A wrist cuff hangs from each end of a spreader bar by a chain link. This part joins the link to the bar. Measure from the centre of the bar's cross holes.
- Bar: aluminium tube, 23 mm outside, 1.5 mm wall. Two 4.8 mm holes face each other across it, with mouths opened to 5.3 mm. The bar goes on 11 mm beyond the holes.
- Link: welded oval of 2.5 mm wire, 24 × 5 mm inside. It must slide and tilt freely on the part.
- The part swings about the line of the holes, past the bar's end, at least 120° to either side.
- It carries 300 N along the bar without a lasting bend.
- It is fitted to the finished tube, with the link already on it, and cannot come off by hand.
- It reaches at most 35 mm from the holes.
- It touches damp skin. 40,000 a year, at low cost.

One piece of bent wire does the whole job: a D whose two ends turn inward into the holes. No bracket and no weld are needed, which keeps it cheap.

The load sets the wire. Each hole takes 150 N, 11.25 mm from the middle, so the crown bends with 1,690 N mm. In 3.8 mm wire that is 313 MPa, about 347 with the curvature, just inside the 355 of S355. The wire still passes the link's 5 mm.

The legs clear the tube by 1.1 mm a side and the crown clears the bar's end by 15 mm, so the ring folds back about 150°. The corners have a 2.1 mm inside radius, over half the wire, so that they bend without cracking.

The ring is formed with one leg spread, tumbled and zinc plated. It is then hooked in and squeezed shut. Its ends stop 2 mm apart, which leaves room to squeeze past springback. A strong sideways pull can still spread it.

The plating is 8 µm of zinc, with a passivation free of chromium(VI). Nickel does not suit damp skin: sweat dissolves it, and it is a common cause of allergic rash. The zinc makes the wire only 0.016 mm thicker, so it still passes the holes and the link. It dulls in sweat, and wears where the link rubs.

CAD program (OpenSCAD, mm):

```openscad
// D-ring.

$fn = 96;

RING_WIRE = 3.8;  // before plating: 8 µm of zinc, no nickel, as it touches damp skin
RING_R = 14.5;
RING_L = 28;
RING_CORNER = 4;
RING_GAP = 2;  // between its ends, in the middle of the tube: room to squeeze it past its springback

end = RING_GAP / 2;
leg = RING_L - RING_R;
eps = 0.01;

// Bent wire, from +x counterclockwise about the origin
module bend(r, angle) {
    rotate_extrude(angle = angle, $fn = r > 10 ? 192 : 96)
        translate([r, 0])
            circle(d = RING_WIRE);
}

// One end of the wire, its corner and its leg
module side() {
    translate([0, -end, 0])
        rotate([90, 0, 0])
            cylinder(d = RING_WIRE, h = RING_R - RING_CORNER - end + eps);

    translate([RING_CORNER, RING_CORNER - RING_R, 0])
        rotate([0, 0, 180])
            bend(RING_CORNER, 90);

    translate([RING_CORNER - eps, -RING_R, 0])
        rotate([0, 90, 0])
            cylinder(d = RING_WIRE, h = leg - RING_CORNER + 2 * eps);
}

union() {
    side();
    mirror([0, 1, 0]) side();

    translate([leg, 0, 0])
        rotate([0, 0, -90])
            bend(RING_R, 180);
}
```
